In a home treadmill, two arms raise the front of the deck, and this plate joins one arm to the deck's pivot bolt. The arm is steel tube, 25 mm wide, 50 high and 2.5 thick with 5 mm outer corners. It starts 56 mm ahead of the pivot axis and is centred on it in height. The plate's inner face lies in the plane of the arm's outer side, and an M10 bolt clamps a 28 mm collar against it at the axis. Outside that plane a cover leaves 12 mm for the plate and the bolt's 6.4 mm head. A hard footfall puts 2,500 N on the axis, vertically. We need 100,000 a year.

The load hangs 56 mm clear of the arm, so this is a short cantilever welded to the arm's side. I make it a flat blank of S235, pierced and blanked in one stroke, then powder-coated with the frame.

Thickness is settled by the cover: 4.76 mm plus the bolt head takes 11.2 of the 12 mm, and the next gauge, 6.35, would not fit. Height then has to give the strength. At 38 mm the plate still lies wholly on the 40 mm flat of the tube's side, and bending at the arm's end is 2,500 × 56/1,146 = 122 MPa, about half of yield.

The plate runs 60 mm along the arm for the weld. Its free end is rounded at 18 mm about the hole, which leaves almost 14 mm of steel round it. The hole is 10.4 mm, since the bolt clamps here and nothing turns in it.

The part in OpenSCAD (millimetres):

```openscad
// Lift ear.

$fn = 96;

PLATE = 4.76;
PIVOT_M10 = 10.4;
// corners: [x, y, corner radius]
LIFT_EAR = [[-19, -19, 18], [116, -19, 4], [116, 19, 4], [-19, 19, 18]];

module plate(corners, thickness, hole) {
    linear_extrude(height = thickness, center = true)
        difference() {
            hull()
                for (c = corners)
                    translate([c[0] - sign(c[0]) * c[2], c[1] - sign(c[1]) * c[2]])
                        circle(r = c[2]);
            circle(d = hole);
        }
}

plate(LIFT_EAR, PLATE, PIVOT_M10);
```
